- Covers 1410 mm of an open cable tray that rides behind a gantry beam, to keep dust and sparks off the leads.
- Datum: the tray's upper edge and the outer face of its rear wall.
- Tray: 140 mm wide outside, 2 mm walls.
- Three M4 threads in the rear wall, 10 mm below the edge, at 65, 705 and 1345 mm from the left end of the covered length.
- In front, a moving carriage passes 8 mm from the tray's front wall. Above, its hood passes 48 mm over the edge.
- Shaken at 1 g, and braked at 1.7 g when the gantry makes an emergency stop from 2 m/s in 0.12 s; no other load.
- 150 a year.

The front is the tight side, with 8 mm between the tray and a passing carriage. The lid is therefore 2 mm DC01, bent to a shallow channel, and all its screws are in the rear lip. In front, 1 mm of play and the lip's own 2 mm leave 5 mm clear.

It is 145 mm wide outside and 141 mm inside, on a 140 mm tray. The rear lip is drawn flat against the tray, and the play in front lets the lid drop on easily.

The lips are 22 mm deep and overlap the walls by 19 mm, so sparks find no straight way in. The inside bend radius is 1 mm: the lid's underside is only 1 mm above the tray's edge, and a 2 mm radius would foul the rear wall. The cut edges are broken, as hands and cables touch them.

The model, in FreeCAD:

```python
"""X tray lid.

The origin is at the lid's left end, midway across its width, on the underside of its top: 1 mm above the tray's edge
and 70.5 mm in front of the outer face of the tray's rear wall. x runs along the lid to the right, y to the rear and z up.
"""

import FreeCAD as App
import Part
from FreeCAD import Vector

FRONT = Vector(0, -1, 0)


def row(count, pitch, mid=0):
    return [mid + pitch * (k - (count - 1) / 2) for k in range(count)]


CLEAR = {4: 4.5, 5: 5.5, 6: 6.6, 8: 9, 10: 11, 12: 13.5, 20: 22}
EDGE_BREAK = 0.3  # on the cut edges of covers, trays and plates that are too large to tumble
SKIN = 2  # covers
X_TRAY_Y = 875
X_TRAY_Z = 1125
X_TRAY = (140, 65)
X_LID_X, X_LID_LIP = (-360, 1050), 22
X_LID_SCREWS = [Vector(x, X_TRAY_Y + X_TRAY[0] / 2, X_TRAY_Z + X_TRAY[1] - 10) for x in row(3, 640, sum(X_LID_X) / 2)]
X_LID_AT = Vector(X_LID_X[0], X_TRAY_Y - 0.5, X_TRAY_Z + X_TRAY[1] + 1)

length = X_LID_X[1] - X_LID_X[0]
half = X_TRAY[0] / 2 + SKIN + 0.5
bottom = SKIN - X_LID_LIP


def holes(part, points, face, d, depth):
    """Holes into a face that looks the given way."""
    return part.cut([Part.makeCylinder(d / 2, depth, p, -face) for p in points])


def block(half, top, radius):
    """A block as long as the lid, with its two long upper edges rounded."""
    box = Part.makeBox(length, 2 * half, top - bottom, Vector(0, -half, bottom))
    upper = [e for e in box.Edges
             if abs(e.CenterOfMass.z - top) < 0.01 and abs(e.CenterOfMass.x - length / 2) < 0.01]
    return box.makeFillet(radius, upper)


def break_edges(part, t):
    """Both sides of a sheet's outline; holes that a screw, nut or fitting covers stay square."""
    edges = []
    for e in part.Edges:
        c = e.CenterOfMass
        at_end = abs(c.x) < 0.01 or abs(c.x - length) < 0.01
        at_lip = abs(c.z - bottom) < 0.01
        if (at_end or at_lip) and abs(e.Length - t) > 0.01:
            edges.append(e)
    return part.makeChamfer(EDGE_BREAK, edges)


# the bends have a radius of 1 inside
part = block(half, SKIN, 1 + SKIN).cut(block(half - SKIN, 0, 1))
part = holes(part, [p - X_LID_AT for p in X_LID_SCREWS], FRONT, CLEAR[4], SKIN)
part = break_edges(part, SKIN)

result = part
Part.show(result)
```
